- Leads heat from the underside of a drone's speed controller into a flat aluminium heat sink, without conducting electricity.
- Datum: centre of the board.
- Gap between board and heat sink: 2 mm, fixed by four round bosses, 6.5 mm across, at (±15.25, ±15.25).
- The heat sink is 38 mm wide in x. Other pads begin at y = ±21.1.
- Two rows of small components hang under the board and must not be pressed: keep clear 5 x 22 mm, centred on (-9.5, 0) and (7.5, 0).
- Heat: at most 25 W. Push on the board: 100 N at most.
- The surfaces vary a little in height.
- 1,000 a year.

A hard spacer would touch only the high spots, so I use soft, filled silicone sheet at 6 W/m K, which also insulates. It is 2.5 mm thick and is squeezed to 2 mm; that takes an estimated 35 N, to be tested.

The outline fits between the neighbours: 23.4 mm in x, 0.3 mm clear of the bosses, and 41.4 mm in y, 0.4 mm clear of the other pads. Two bars reach from y = ±14 to ±20.7, joined by a strip 6 mm wide on x = 0. The components hang in the open room on both sides of the strip. The contact is about 480 mm². If all 25 W went through it, the drop would be 25 x 0.002 / (6 x 0.00048), about 17 K.

A pad 38 mm wide with two closed 5 x 22 mm windows would have more contact, about 1,090 mm², and a drop of only 8 K, but its windows are too tight. Silicone keeps its volume: 0.5 mm off 1,090 mm² is 545 mm³, which goes out over some 250 mm of edge, 2 mm high, and so bulges about 1 mm into the space to be kept clear. Laid in half a turn round, that pad also covers 2 mm of each row.

The strip starts at least 2 mm from both rows, either way round, and bulges 6 x 0.5 / (2 x 2), about 0.75 mm on each side. The bars start 3 mm from the rows' ends, since the bosses and the other pads hem in their other edges. If all of a bar's 78 mm³ went inward, over 17.4 mm of edge, 2 mm high, it would bulge about 2.3 mm. The push to squeeze the pad goes with its contact: an estimated 80 N for 1,090 mm², so 80 x 480 / 1,090, about 35 N, to be tested on this shape.

The shape is flat with the same section throughout, so a steel-rule die cuts it from sheet in one stroke. Corners are rounded by 1 to 2 mm, which suits a bent rule and keeps the soft sheet from tearing. The sheet's own tack holds it during assembly. The bars must lie along the other pads: a quarter turn round, the pad also fits between the bosses, but its strip then presses on both rows. It shows, since the bars then stick out 20.7 - 19 = 1.7 mm past the heat sink on both sides; check this before the board goes on.

CAD program (build123d, mm):

```python
"""Board pad."""

import math
from build123d import *

STACK = 30.5  # board stack: M3 on a 30.5 mm square
BOSS_D = 6.5
PLAY = 0.3
BOARD_PAD = (STACK - BOSS_D - 2 * PLAY, 41.4, 2.5)  # fits between the bosses; squeezed to 2 under the board's copper, with 35 N
DRIVER_AT, DRIVER_X, DRIVER_ROW = (8.5, 8.5), -1, (5, 22)  # the four gate drivers and their capacitors hang in two rows, beside the board pad's strip
DRIVER_ROOM = (2, 3)  # beside the rows and beyond their ends, for the bulge of the squeezed pad


def outline(corners):
    """A face inside corners (x, y, radius); a corner without a radius stays sharp."""
    marks = []
    for k, corner in enumerate(corners):
        here = Vector(corner[:2])
        back, on = ((Vector(corners[j % len(corners)][:2]) - here).normalized() for j in (k - 1, k + 1))
        radius, half = corner[2] if len(corner) > 2 else 0, math.radians(back.get_angle(on)) / 2
        reach = radius / math.tan(half)
        marks.append((here + back * reach, here + (back + on).normalized() * (radius / math.sin(half) - radius), here + on * reach))
    edges = []
    for (start, middle, end), following in zip(marks, marks[1:] + marks[:1]):
        if (end - start).length > 1e-6:
            edges.append(Edge.make_three_point_arc(start, middle, end))
        edges.append(Edge.make_line(end, following[0]))
    face = Face(Wire(edges))
    return face if face.normal_at().Z > 0 else -face


def both_sides(half):
    """Corners on the +y side, and their mirror image."""
    return half + [(c[0], -c[1], *c[2:]) for c in reversed(half) if c[1]]


def both_ends(half):
    """Corners on the +x side, and their mirror image."""
    return half + [(-c[0], *c[1:]) for c in reversed(half) if c[0]]


x, y = BOARD_PAD[0] / 2, BOARD_PAD[1] / 2
strip = DRIVER_AT[0] - abs(DRIVER_X) - DRIVER_ROW[0] / 2 - DRIVER_ROOM[0]  # half width; clears both rows either way round
bar = DRIVER_ROW[1] / 2 + DRIVER_ROOM[1]  # y where the bars begin
with BuildPart() as pad:
    with BuildSketch():
        add(outline(both_sides(both_ends([(strip, bar, 2), (x, bar, 1), (x, y, 1)]))))
    extrude(amount=BOARD_PAD[2])

result = pad.part
```
